A delivery robot looks ahead with a depth camera of 165 x 40 x 30 mm and 300 g, which has two M4 threads, 50 mm apart, in the middle of its underside. The middle of its front face must lie 383 mm ahead of the drive axle and 76 mm above a mounting plate, looking 20 degrees downward. The plate offers two M4 threads, 50 mm apart, 302 mm ahead of the axle. Two door locks, 40 mm high, stand under the camera between 352 and 376 mm ahead. The space is dry and closed, and the only load is the camera as the robot crosses sills. 200 a year.

The locks take the place directly below the camera, so the support has to rise behind them and reach forward over their tops. One strip of 2 mm mild steel does this with two bends. It is laser cut and zinc plated.

The foot is screwed down at 302 mm. The upright stands 318 mm ahead of the axle, behind the locks, and rises about 82 mm. From there an arm runs 57 mm forward and down at 20 degrees, so the camera lies flat on it and the two bends together set the view: a degree of error in either tilts the camera by a degree. At its tip the arm passes about 22 mm above the locks. The strip is 80 mm wide, which gives both pairs of screws, 50 mm apart, a broad seat. All four holes are 4.5 mm.

The part in CadQuery (millimetres):

```python
"""Camera bracket. The origin lies on the floor below the drive axle, -y points ahead, and the mounting plate's upper face lies at z = 855."""

from math import cos, radians, tan
import cadquery as cq

TOP_Z, TOP_T = 851, 4
CAMERA, CAMERA_LENS, CAMERA_TILT = (165, 40, 30), (-383, 931), 20  # the camera's size, y and z of its front face's middle, and its tilt downward in degrees
SIDES = (1, -1)
CLEAR = {3: 3.4, 4: 4.5, 5: 5.5, 6: 6.6, 8: 9}


def both(*points):
    return [(s * x, *rest) for s in SIDES for x, *rest in points]


SHEET_T = 2  # steel brackets
PLATE_TOP = TOP_Z + TOP_T
CAMERA_FOOT_POINTS, CAMERA_SCREWS = both((25, -302)), both((25, 0))
CAMERA_FRAME = cq.Plane(
    cq.Location((0, *CAMERA_LENS), (CAMERA_TILT, 0, 0))
    * cq.Location((0, CAMERA[1] / 2, -CAMERA[2] / 2))
)  # the middle of its underside

half = SHEET_T / 2
low, leg = PLATE_TOP + half, CAMERA_FOOT_POINTS[0][1] - 16
tip, tip_top, tip_bottom = (
    CAMERA_FRAME.toWorldCoords((0, 6 - CAMERA[1] / 2, z)) for z in (-half, 0, -SHEET_T)
)
tilt = radians(CAMERA_TILT)
high = tip.z + (leg - tip.y) * tan(tilt)
rise = half * (tan(tilt) + 1 / cos(tilt))  # from the sheet's middle to its corners at the upper bend

foot_outer, foot_inner = (leg - half, low - half), (leg + half, low + half)
top_outer, top_inner = (leg + half, high + rise), (leg - half, high - rise)

bracket = (
    cq.Workplane("YZ", origin=(-40, 0, 0))
    .polyline([
        (leg + 26, low - half),
        foot_outer,
        top_inner,
        (tip_bottom.y, tip_bottom.z),
        (tip_top.y, tip_top.z),
        top_outer,
        foot_inner,
        (leg + 26, low + half),
    ])
    .close()
    .extrude(80)
)

# inner radius of one thickness
for corner, radius in (
    (foot_inner, SHEET_T),
    (foot_outer, 2 * SHEET_T),
    (top_inner, SHEET_T),
    (top_outer, 2 * SHEET_T),
):
    bracket = (
        bracket.edges("|X")
        .edges(cq.selectors.NearestToPointSelector((0, *corner)))
        .fillet(radius)
    )

bracket = (
    bracket.copyWorkplane(cq.Workplane("XY", origin=(0, 0, PLATE_TOP + SHEET_T)))
    .pushPoints(CAMERA_FOOT_POINTS)
    .hole(CLEAR[4], 5)
    .copyWorkplane(cq.Workplane(CAMERA_FRAME))
    .pushPoints(CAMERA_SCREWS)
    .hole(CLEAR[4], 5)
)

result = bracket
```
